- Drives the pitch axis of a robot's wrist from a servo motor: 8 N m continuous, 18.6 N m peak, up to 4000 rpm, both ways.
- Datum: the shoulder of the motor's shaft, measured toward its tip.
- Shaft: 24 mm, 52 mm long, with an 8 × 7 key standing 3 mm proud and an M8 thread in its end.
- Mating wheel: module 2, 46 teeth, 20° pressure angle, 16 mm wide, from 36 to 52 mm. Its axis is 70 mm away.
- A second wheel, 84 mm across, turns on that same axis between 16 and 32 mm and must not be touched.
- The motor is withdrawn with this part on it through a 68 mm hole.
- Runs in grease in a closed gear room. 400 needed a year.

The centre distance fixes the teeth: 2 × 70 / 2 − 46 = 24. At the peak they carry 18.6 / 0.024 = 775 N. Flank pressure is about 473 × √(775 / (16 × 48) × 70 / 46) = 590 MPa before dynamic factors. 42CrMo4 at 32 HRC suits that and can still be hobbed, so the teeth are cut last and no quench distorts them.

The toothed head is 16.5 mm wide and lies at the shaft's tip. A 38 mm hub runs back 36 mm to the shoulder. It clears the second wheel by 70 − 42 − 19 = 9 mm, where a full-width gear would leave 2 mm.

The whole piece is 52.5 mm long, so it stands 0.5 mm proud of the shaft, and an end screw with a washer can draw it against the shoulder. The bore is 0.012 mm under size for a light press. The keyway's corners lie √(15.3² + 4²) = 15.8 mm from the axis. Over them 21.5 − 15.8 = 5.7 mm of metal remains to the root circle, and 19 − 15.8 = 3.2 mm in the hub, the thinnest wall. Even a plain ring of that wall would carry the peak torque at 3.3 MPa of shear. The 52 mm tip circle passes the hole.

The part in CadQuery (millimetres):

```python
"""J4 pinion, for the wrist's pitch axis. The shoulder of the motor's shaft lies at z = 145, and the shaft's tip points to -z."""

import math
import cadquery as cq

LIGHT_PRESS = 0.012
KEY = {24: (8, 7, 4)}  # DIN 6885 by shaft: width, height, depth in the shaft


def polar(r, angle):
    return r * math.cos(math.radians(angle)), r * math.sin(math.radians(angle))


SHAFT, SHAFT_L = 24, 58  # 8 N m
MOTOR_SHOULDER = 6
CASING_REAR = 132
MOTOR_PLATE_T = 19
ELBOW_MODULE = 2
J4_TEETH = 24
GEAR_FACE = 16
J4_GEAR_X = 93

PRESSURE_ANGLE, BACKLASH = 20, 0.025  # backlash: taken off each tooth, in modules
MOTOR_X = CASING_REAR + MOTOR_PLATE_T - MOTOR_SHOULDER
PINION_END, PINION_HUB = MOTOR_X + MOTOR_SHOULDER - SHAFT_L - 0.5, 38  # the wrist's pinions stand proud of their shafts, and an end screw draws each against its motor's shoulder
PINION_BORE = SHAFT - LIGHT_PRESS


def tooth_flank(module, teeth, thinning, depth=1.25, pressure=PRESSURE_ANGLE):
    """(radius, degrees from the tooth's middle) at the root, at the start of the involute, at the pitch circle and at the tip."""
    pitch = module * teeth / 2
    base, root = pitch * math.cos(math.radians(pressure)), pitch - depth * module

    def involute(r):
        angle = math.acos(min(base / r, 1))
        return math.tan(angle) - angle

    return [(r, math.degrees((math.pi / 2 - thinning) * module / 2 / pitch + involute(pitch) - involute(r))) for r in (root, max(base, root + 0.2 * module), pitch, pitch + module)]


def keyway_top(d):
    return d / 2 + KEY[d][1] - KEY[d][2] + 0.3


def gear_outline(module, teeth, z):
    """A tooth points to +x."""
    flank, step = tooth_flank(module, teeth, BACKLASH), 360 / teeth
    root, root_angle = flank[0]
    outline = cq.Workplane("XY", origin=(0, 0, z)).moveTo(*polar(root, root_angle - step))
    for k in range(teeth):
        rising, falling = ([polar(r, k * step + side * a) for r, a in flank] for side in (-1, 1))
        outline = (
            outline.lineTo(*rising[0])
            .lineTo(*rising[1])
            .threePointArc(rising[2], rising[3])
            .lineTo(*falling[3])
            .threePointArc(falling[2], falling[1])
            .lineTo(*falling[0])
        )
    return outline.close()


gear_end = J4_GEAR_X + GEAR_FACE
wheel = gear_outline(ELBOW_MODULE, J4_TEETH, PINION_END).extrude(gear_end - PINION_END)
hub = cq.Workplane("XY", origin=(0, 0, gear_end)).circle(PINION_HUB / 2).extrude(MOTOR_X - gear_end)

r = PINION_BORE / 2
bore = (
    cq.Workplane("XZ")
    .polyline([
        (0, PINION_END), (r + 0.5, PINION_END), (r, PINION_END + 0.5),
        (r, MOTOR_X - 0.5), (r + 0.5, MOTOR_X), (0, MOTOR_X),
    ])
    .close()
    .revolve(360, (0, 0), (0, 1))
)

# the keyway points to +x
keyway = cq.Workplane("XY").box(keyway_top(SHAFT), KEY[SHAFT][0], 400, centered=(False, True, True))

result = wheel.union(hub).cut(bore).cut(keyway)
```
